1,920 a year: this is the bracket that joins our aluminium floor rail to its levelling feet, 48 to a robot.

Datum: u from the rail's middle, v up from its guide seats; the floor is nominally v = -180. The rail's lower side is a flat bevel from (113, -140) to (165, -50), 60° to the level. Two T-slots run along it, 32 and 80 mm up from its lower edge, each with a pair of M8 threads 84 mm apart. The foot's upright M24 x 1.5 spindle stands at u = 209. Its thread is free from 42 to 129 mm above the floor, and a 12 mm lock nut goes on top of your bracket. We need at least 20 mm of height adjustment. The worst foot sees 7 kN up from the floor, or 3 kN down when the rail wants to lift. Indoors, dry.

At nearly 2,000 a year the whole side view can be an extruded section, in 6061-T6, sawn to 104 mm, then milled, drilled and anodised.

The section is a 12 mm flange that lies on the bevel and a block 48 mm high that the spindle runs through. Along the rail the block is milled down to 64 mm. The M8 heads, 42 mm either side of the middle, then clear it by 3.5 mm and can be reached.

Under 7 kN the bracket tips about the flange's top edge, 47 mm inside the spindle. The lower screws stand 65 mm from that edge and take 7 x 47 / 65 / 2 = 2.5 kN each, which M8 holds easily.

With the block's underside at v = -130, there are 8 mm to go down and 19 mm to go up before the lock nut runs out of thread. Two M5 holes are tapped in the outer face.

CAD program (FreeCAD, mm):

```python
"""Foot bracket."""

import FreeCAD as App
import Part
from FreeCAD import Vector
from math import cos, radians, sin, tan

BEAM_W, BEAM_H, SIDE_H, BEVEL = 330, 140, 50, 60
BACK_HALF = BEAM_W / 2 - (BEAM_H - SIDE_H) / tan(radians(BEVEL))
BEVEL_SLOTS = (32, 80)
FOOT_U, FOOT_REACH, FOOT_V = 209, 250, (-130, -82)
FOOT_W, FOOT_FLANGE_W, FOOT_FLANGE_T, FOOT_FLANGE_TOP, FOOT_HOLES, FOOT_FACE_HOLES = 64, 104, 12, 97, 84, 36
SPINDLE_D = 24
CLEAR = {3: 3.4, 4: 4.5, 5: 5.5, 6: 6.6, 8: 9, 10: 11}


def row(count, pitch):
    """Places at an even pitch, centred on 0."""
    first = -(count - 1) * pitch / 2
    return [first + k * pitch for k in range(count)]


def on_bevel(along, out=0):
    """A point of the right bevel, from its lower corner."""
    a = radians(BEVEL)
    return BACK_HALF + along * cos(a) + out * sin(a), -BEAM_H + along * sin(a) - out * cos(a)


def prism(points, width):
    """A profile in the XZ plane, extruded evenly to both sides of it."""
    corners = [Vector(u, -width / 2, v) for u, v in points]
    return Part.Face(Part.makePolygon(corners + corners[:1])).extrude(Vector(0, width, 0))


def foot_section():
    under, over = FOOT_V
    at_height = lambda v: (v + BEAM_H + FOOT_FLANGE_T * cos(radians(BEVEL))) / sin(radians(BEVEL))
    return [on_bevel(at_height(under)), on_bevel(at_height(under), FOOT_FLANGE_T), (FOOT_REACH, under), (FOOT_REACH, over),
            on_bevel(at_height(over), FOOT_FLANGE_T), on_bevel(FOOT_FLANGE_TOP, FOOT_FLANGE_T), on_bevel(FOOT_FLANGE_TOP)]


def make_foot_bracket():
    """A flange on the bevel of the rail, and a narrower block that the spindle runs in."""
    section = foot_section()
    flange = prism([section[0], section[1], *section[5:]], FOOT_FLANGE_W)
    block = prism(section[1:5], FOOT_W)
    part = flange.fuse(block).removeSplitter()

    holes = []
    out_of_face = Vector(sin(radians(BEVEL)), 0, -cos(radians(BEVEL)))
    for along in BEVEL_SLOTS:
        u, v = on_bevel(along)
        for s in row(2, FOOT_HOLES):
            holes.append(Part.makeCylinder(CLEAR[8] / 2, FOOT_FLANGE_T, Vector(u, s, v), out_of_face))
    holes.append(Part.makeCylinder(SPINDLE_D / 2, FOOT_V[1] - FOOT_V[0], Vector(FOOT_U, 0, FOOT_V[0])))
    for s in row(2, FOOT_FACE_HOLES):
        holes.append(Part.makeCylinder(2.5, 10, Vector(FOOT_REACH, s, sum(FOOT_V) / 2), Vector(-1, 0, 0)))
    return part.cut(holes)


result = make_foot_bracket()
Part.show(result)
```
